The lower end of a 25 mm air cylinder needs closing, in a way that opens again for new seals. Measure everything from your part's underside, which rests on a 27 x 1.2 circlip.

The housing's mouth is 27 mm wide up to 1.7 mm, where it steps in to 25.8 mm, and a cone narrows that to the 25 mm bore by 2.4 mm. An O-ring 22.5 x 1.5 seals. The piston, 24.6 mm across, must come to rest with its face at 7.0 mm. Below that face hang a nut, 9.2 mm over its corners, and the rod's end, down to 1.8 mm. A 1 mm air hole enters the bore at 7.3 mm and must reach the piston's underside even at rest.

At 7 bar the end sees 344 N. The piston lands on it at every empty stroke. 1,000 a year.

The part is lid and end stop in one, turned from 6061-T6. Most of it comes in one chucking, which keeps groove and lands true to each other.

A flange 26.8 x 1.4 mm sits between circlip and step with 0.3 mm of play, so the circlip can always spring into its groove. Above it the plug is 24.94 mm. The O-ring groove's root is 22.7 mm, leaving 1.15 mm for a 1.5 mm cord, a firm squeeze for a seal that doesn't move.

The piston lands on a boss 16 mm across, whose top is at 7.0 mm. The land round it stops at 6.1 mm, so a ring of air 0.9 mm high stays open to the air hole and the piston can start. A 12 mm pocket takes the nut and the rod's end, with 0.5 mm to spare at the bottom. Its 1.3 mm floor sees under 20 MPa at 7 bar.

For new seals the plug must come down 6.1 - 2.4 = 3.7 mm to clear the bore, O-ring and all. The piston can push it only 0.6 mm, until the crosshead on the rod's far end meets the housing; to push further, the lock nut that clamps the crosshead to the rod would have to come off. A smooth underside would offer nothing to pull on, so it has two blind M3 threads, 17.4 mm apart and 3 mm deep, drilled and tapped in the second chucking. They lie in the solid ring between pocket and O-ring groove, with at least 1.15 mm of metal left to pocket, groove and land, so they let no air through. With the air off and the circlip out, two M3 x 20 screws draw the plug out by hand. Don't blow it out: at 7 bar it would leave with 344 N behind it.

The model, in CadQuery:

```python
"""Bore plug."""

import cadquery as cq

EDGE = 0.3  # broken edges and lead-ins
MOUTH_D = 27
CLIP_Z = 2
CLIP_T = 1.2
BORE_D, BORE_TOP = 25, 44
LIFT, OVERTRAVEL = 18.8, 0.4  # piston travel up from its nominal place, and down from it onto the plug
PISTON_DISC = 8.4
MAGNET_H = 3
PISTON_H = PISTON_DISC + MAGNET_H + 0.2
HOLDER_T = 1.5
PAD_T = 1.5
PISTON_Z = BORE_TOP - LIFT - PAD_T - HOLDER_T - PISTON_H
PLUG_Z = CLIP_Z + CLIP_T
PLUG_H = PISTON_Z - OVERTRAVEL - PLUG_Z
FLANGE_D, FLANGE_H = MOUTH_D - 0.2, 1.4
PLUG_D, PLUG_LAND, PLUG_BOSS_D = BORE_D - 0.06, 6.1, 16
PLUG_GROOVE_D = 22.7
PLUG_GROOVE_W = 2
PLUG_GROOVE_Z = 3.8
NUT_ROOM_D, PLUG_FLOOR = 12, 1.3
PULL_M, PULL_DEPTH, PULL_X = 3, 3, 8.7  # blind threads to pull the plug out by, between pocket and O-ring groove
PULL_DRILL, PULL_DRILLED, PULL_POINT = 2.5, 4.5, 0.45  # their tap drill, its full depth and the height of its point


def groove(outer, root, middle, width):
    """The four corners of a seal groove, going up."""
    return [(outer, middle - width / 2), (root, middle - width / 2), (root, middle + width / 2), (outer, middle + width / 2)]


outline = [
        (0, 0), (FLANGE_D - 2 * EDGE, 0), (FLANGE_D, EDGE), (FLANGE_D, FLANGE_H), (PLUG_D, FLANGE_H),
        *groove(PLUG_D, PLUG_GROOVE_D, PLUG_GROOVE_Z, PLUG_GROOVE_W),
        (PLUG_D, PLUG_LAND - EDGE), (PLUG_D - 2 * EDGE, PLUG_LAND), (PLUG_BOSS_D, PLUG_LAND),
        (PLUG_BOSS_D, PLUG_H - EDGE), (PLUG_BOSS_D - 2 * EDGE, PLUG_H),
        (NUT_ROOM_D, PLUG_H), (NUT_ROOM_D, PLUG_FLOOR), (0, PLUG_FLOOR)]

part = (
    cq.Workplane("XZ")
    .polyline([(d / 2, z) for d, z in outline])
    .close()
    .revolve(360, (0, 0, 0), (0, 1, 0))
)

# Pulling threads in the underside, with their drilled ends
pull_hole = (
    cq.Workplane("XZ")
    .polyline([
        (0, 0), (PULL_M / 2, 0), (PULL_M / 2, PULL_DEPTH), (PULL_DRILL / 2, PULL_DEPTH),
        (PULL_DRILL / 2, PULL_DRILLED), (0, PULL_DRILLED + PULL_POINT)])
    .close()
    .revolve(360, (0, 0, 0), (0, 1, 0))
)
for x in (-PULL_X, PULL_X):
    part = part.cut(pull_hole.translate((x, 0, 0)))

result = part
```
